The front axle beam of a lifting robot rocks between two cross plates, which need tying back to the frame's cross tube at each end. Measured forward from the tube's front face, the cross plates stand at 51 to 61 mm and 95 to 105 mm. The beam, 19 mm thick, passes between them at 78 mm, and its underside dips to 35 mm above the base plate. At each side 3.5 kN pushes up, shared by the two cross plates. Castor wheels sweep past 13 mm outside the plates' ends when the beam is tilted. The tube is 70 mm high and stands on the base. We need 1000 a year.

This is a short cantilever from the tube, with a gap for the beam. I cut it from 9.53 mm S355 plate by laser, which leaves about 3 mm to the castors' sweep. It is 111 long, so it covers the ends of both cross plates with room for the welds, and 62.7 high, which stays below the tube's top.

A slot 26 wide lets the beam through with 3.5 on each side. Its floor is 29.7 above the base, over 5 below the beam at full tilt, and its corners have a radius of 8. The two critical sections come out alike. At the tube, 3.5 kN × 78 mm on the full height gives 44 MPa. Under the slot, the front plate's 1.75 kN × 35 mm on 29.7 of height gives 44 MPa as well.

The part in FreeCAD (millimetres):

```python
"""Nose rib, seen from the side in the robot's coordinates: the tube's front face is at x = -339, forward is -x, and the top of the base plate is at y = 32.35."""

import FreeCAD as App
import Part
from FreeCAD import Vector

PLATE_6 = 6.35
PLATE_10 = 9.53
BASE_Z = 26
FLOOR = BASE_Z + PLATE_6
CROSS_TUBE_X = -339
FRONT_CASTOR_X = 417
BEAM_Z = 105
CHEEK_GAP = 34

x, half, top = -FRONT_CASTOR_X, CHEEK_GAP / 2, BEAM_Z - 10
points = [(x - half - 16, FLOOR), (CROSS_TUBE_X, FLOOR), (CROSS_TUBE_X, top), (x + half - 4, top), (x + half - 4, 62), (x - half + 4, 62),
          (x - half + 4, top), (x - half - 16, top)]
profile = Part.makePolygon([Vector(px, py, 0) for px, py in points + points[:1]])
rib = Part.Face(profile).extrude(Vector(0, 0, PLATE_10))

# the two upright edges at the bottom of the notch
corners = [e for e in rib.Edges
           if abs(e.CenterOfMass.y - 62) < 0.01 and abs(e.CenterOfMass.z - PLATE_10 / 2) < 0.01]
rib = rib.makeFillet(8, corners)

result = rib
Part.show(result)
```
